Design the open-fronted box that houses the balance valves on the turret of our windscreen lifter.

Datum: middle of the box's back, x right, y up, heights measured from the back's outer face. The turret plate behind has four M8 threads at x ±85, y ±150. The same screws hold a valve plate, 312 × 328 × 5 mm, inside. Plate and valves weigh about 4.5 kg. The highest hose arches to 93 mm.

Hoses leave through grommets.

- Top wall: 32 mm hole at x 15, height 30; 16 mm at x -100; 10 mm at x -30 and x 60, all three at height 25.
- Bottom wall: 16 mm at x 30, height 25; 10 mm at x -40, height 45.

A lid laps over the two side walls, held by 4.2 mm tapping screws at y ±130, 10 mm below the rim. The box keeps off knocks and dust, not water. Forty a year.

Forty boxes a year suit a laser and a press brake, so this is one blank of 1.5 mm DC01 with four walls folded up, then painted.

It measures 320 × 340 mm outside, which leaves 317 × 337 mm inside for the 312 × 328 mm plate. The walls are 100 mm high, 7 mm above the highest hose.

Neighbouring walls stop 4 mm short of the corners. They fold without touching and need no welding; the slits that remain are acceptable in a box that need not keep water out.

Four 9 mm holes let the M8 screws pass through plate and back into the turret, so the valves' weight does not hang on thin sheet. The hose holes are cut in the flat, at least 14 mm from the back so that the folds do not pull them oval. The lid's screws cut their own threads in 3.2 mm holes.

The part in OpenSCAD (millimetres):

```openscad
/* Control box. */

$fn = 96;

CLEAR = 9;  // for the M8 screws that hold the box
SHEET = 1.5;
BEND_R = 1.5;
BUNDLE = 28;

// control box
w = 320;
h = 340;
deep = 100;
PORT = 25;
fix = [for (x = [-85, 85], y = [-150, 150]) [x, y]];

TANK_PORTS = [-30, 30];
X = [1, 0];
Y = [0, 1];
CORNER_CUT = BEND_R + SHEET + 1;
SHEET_PILOT = 3.2;
LIFT_LANE = -100;
AIR_LANE = -50;
HIGH_LANE = 45;
ARM_COUPLING_X = 5;
eps = 0.1;

// The grommet's hole for a hose
function grommet(d) = d <= 6 ? 10 : d <= 12 ? 16 : BUNDLE + 4;

// wall's outward direction, place along the wall, height, diameter
ways = [
    [Y, ARM_COUPLING_X + 10, 30, grommet(BUNDLE)],                 // bundle
    [Y, LIFT_LANE, PORT, grommet(12)],                             // lift
    [-Y, TANK_PORTS[1], PORT, grommet(12)],                        // tank
    [Y, ARM_COUPLING_X - 35, PORT, grommet(6)],                    // run
    [Y, ARM_COUPLING_X + 55, PORT, grommet(6)],                    // elbow brake
    [-Y, ARM_COUPLING_X + AIR_LANE + 5, HIGH_LANE, grommet(6)]     // main brake
];

lid_screws = [for (out = [X, -X], y = [-h / 2 + 40, h / 2 - 40])
    [out, y, deep - 10, SHEET_PILOT]];

module rounded_rectangle(width, height, r) {
    offset(r = r)
        square([width - 2 * r, height - 2 * r], center = true);
}

// A U of sheet along y, its back on z = 0.
module channel(width, deep, length) {
    rotate([90, 0, 0])
        linear_extrude(height = length, center = true)
            translate([0, deep])
                difference() {
                    rounded_rectangle(width, 2 * deep, BEND_R + SHEET);
                    rounded_rectangle(width - 2 * SHEET, 2 * (deep - SHEET), BEND_R);
                    translate([-width, 0])
                        square([2 * width, 2 * deep]);
                }
}

module holes(d, places) {
    for (p = places)
        translate([p[0], p[1], -eps])
            cylinder(d = d, h = SHEET + 2 * eps);
}

module wall_holes(ways) {
    for (way = ways) {
        out = way[0];
        along = way[1];
        z = way[2];
        start = out[0] != 0
            ? [out[0] * (w / 2 - 6), along, z]
            : [along, out[1] * (h / 2 - 6), z];
        translate(start)
            rotate([0, 90, atan2(out[1], out[0])])
                cylinder(d = way[3], h = 12);
    }
}

difference() {
    union() {
        channel(w, deep, h - 2 * CORNER_CUT);
        rotate([0, 0, 90])
            channel(h, deep, w - 2 * CORNER_CUT);
    }
    holes(CLEAR, fix);
    wall_holes(concat(ways, lid_screws));
}
```
